The rear of a low indoor robot rests on a swivel castor taller than the floor plate it passes through. This part holds the castor above that hole.

Datum: the seat for its feet, Z = 0, on the castor's axis; Y across the robot.

- The castor's mounting disc, 30 across, bears upward at Z 28.5. Its M10 stem, 15 long, takes a lock nut from above.
- The castor sweeps a radius of 33 round its stem, also below Z 0.
- Four M4 threads are at X ±9, Y ±49. The seat is flat from Y 41 to 56 on each side, and from X -17 to 17.
- Load: 150 N upward, shocks included. It acts at the wheel, which trails the stem's axis by 12 and swivels all round.
- It must set the castor's height without shims.
- 4,000 a year.

A bridge over the swivelling castor needs two legs, a top and two feet, and one bent strip gives all of them. I use 2 mm DC01, cut by laser, bent four times and zinc plated.

The legs stand 76 mm apart inside, 5 mm clear of the castor's sweep on each side. The top's underside is 28.5 mm above the seat, so the bends alone set the castor's height.

The strip is 34 mm wide, a little more than the 30 mm disc. With the wheel swung toward one leg, that leg takes 150 N x 51 / 78 = 98 N. At the disc's edge the bending moment is then 98 N x 24 mm = 2.35 N m. On a 34 x 2 mm section that is 104 MPa, with the legs' stiffness left out. DC01 yields at 140 MPa or more, so the strip holds.

The feet reach out to Y 56. Their 5 mm holes at Y 49 keep the screw heads off the bends and leave some play for bending scatter. The stem passes a 10.5 mm hole.

The part in build123d (millimetres):

```python
"""Castor bridge."""

from build123d import *

CHASSIS_Z = 17
CHASSIS_T = 4
BED = CHASSIS_Z + CHASSIS_T
SHEET_T = 2
BEND_R = 2
PORT_T = 2.5
CASTOR_H = 52
STEM_D = 10
BRIDGE_W, BRIDGE_Y, BRIDGE_FOOT, BRIDGE_SCREWS, BRIDGE_Z = 34, 39, 56, (18, 98), BED + PORT_T  # the seat is a sheet of thickness PORT_T on the chassis


def strip(points, thickness=SHEET_T, radius=BEND_R):
    """The section of a bent strip, from the corners of its middle line."""
    with BuildSketch() as sketch:
        with BuildLine():
            FilletPolyline(points, radius=radius + thickness / 2)
        trace(line_width=thickness)
    return sketch.sketch


low, high = SHEET_T / 2, CASTOR_H - BRIDGE_Z + SHEET_T / 2
with BuildPart() as part:
    extrude(Plane.YZ * strip([(-BRIDGE_FOOT, low), (-BRIDGE_Y, low), (-BRIDGE_Y, high), (BRIDGE_Y, high), (BRIDGE_Y, low), (BRIDGE_FOOT, low)]), amount=BRIDGE_W / 2, both=True)
    fillet(part.edges().filter_by(Axis.Z).filter_by(lambda e: abs(e.center().Y) > BRIDGE_FOOT - 0.1), 3)
    Hole(STEM_D / 2 + 0.25)
    with GridLocations(*BRIDGE_SCREWS, 2, 2):
        Hole(2.5)

result = part.part
```
